The steel drive frame of a 480 V switch stands on a plastic base, so it needs its own bond to the earthed cabinet panel.

Datum: the centre of an M6 threaded hole in the panel.

- Frame end: a flat steel face 63 mm above the panel, with an M6 screw 43 mm from the datum toward the switch. The face ends 6 mm from that screw on the datum's side. On the other side a wall rises 10 mm from the screw, with a 3 mm bend at its root, so the flat is 7 mm long there.
- The base's end wall lies between them, 21 mm from the datum and from 32 to 57 mm above the panel. Stay outside and above it.
- Both screws go in from the front, with washers 14 mm across.
- Fault: 35 kA for three cycles at 60 Hz (50 ms), with a first peak of 76 kA. The bond may be spoilt by this, but must not melt through.
- The joints must stay sound for years in indoor air.
- Quantity: 3,000 a year.

The fault sizes the section. Copper 15 × 2 mm is 30 mm², and 35,000² × 0.05 / 30² = 68,000 A²s/mm⁴ would heat it to about 800 °C. But a fault that peaks at 76 kA starts offset, which adds about a quarter: 85,000 A²s/mm⁴ brings the copper to its melting point of 1,085 °C, so a 2 mm strap may melt through. This one is therefore 3 mm thick, though that is harder to bend. Its 45 mm² takes 38,000 A²s/mm⁴ and reaches about 340 °C, so the strap should hold between its screws, but it is used up and must be replaced. The clamped ends, narrowed by their holes, need a fault test.

The shape is a step: a flat end on the frame, a drop outside the base, and a foot on the panel. The drop's inner face clears the base wall by 3.5 mm, its outer face is 14.5 mm from the foot's screw, which leaves room for the washer, and both bends have a 3 mm inside radius.

The strap is laser cut from sheet with two 6.6 mm holes, bent twice, and tinned so that the clamped faces do not tarnish.

The part in OpenSCAD (millimetres):

```openscad
// Earth strap, as it sits in the switch: z = 0 is the panel's face, and the
// panel's threaded hole (the brief's datum) is at y = 182, with the switch toward -y.

$fn = 96;
eps = 0.01;

PLATE = 3;
CLEAR_M6 = 6.6;

BASE_TOP = 57;
FRAME_TOP = BASE_TOP + PLATE;
STRAP_HOLE_Y = 139;
STRAP_W = 15;
STRAP_T = 3;                // at 2, a fault may melt it through
STRAP_Y = [132, 166, 192];  // start, drop and end
STRAP_FOOT_Y = 182;         // the hole for an M6 screw in the panel

start = STRAP_Y[0];
drop = STRAP_Y[1];
end = STRAP_Y[2];
high = FRAME_TOP + PLATE + STRAP_T / 2;
low = STRAP_T / 2;

function polar(radius, angle, centre = [0, 0]) =
    centre + radius * [cos(angle), sin(angle)];

// Points along a quarter turn
function bend(centre, radius, from, to) =
    let (steps = $fn / 4)
    [for (i = [0 : steps]) polar(radius, from + (to - from) * i / steps, centre)];

// Edge of the bent strip in (y, z), with that inside radius
module strip(thickness, radius) {
    half = thickness / 2;
    outer = radius + thickness;
    top_bend = [drop - radius - half, high - radius - half];
    foot_bend = [drop + radius + half, low + radius + half];

    polygon(concat(
        [[start, high + half]],
        bend(top_bend, outer, 90, 0),
        bend(foot_bend, radius, 180, 270),
        [[end, low + half], [end, low - half]],
        bend(foot_bend, outer, 270, 180),
        bend(top_bend, radius, 0, 90),
        [[start, high - half]]
    ));
}

module strap() {
    difference() {
        rotate([90, 0, 90])
            linear_extrude(STRAP_W, center = true)
                strip(STRAP_T, STRAP_T);

        for (y = [STRAP_HOLE_Y, STRAP_FOOT_Y])
            translate([0, y, -eps])
                cylinder(d = CLEAR_M6, h = high + STRAP_T / 2 + 2 * eps);
    }
}

strap();
```
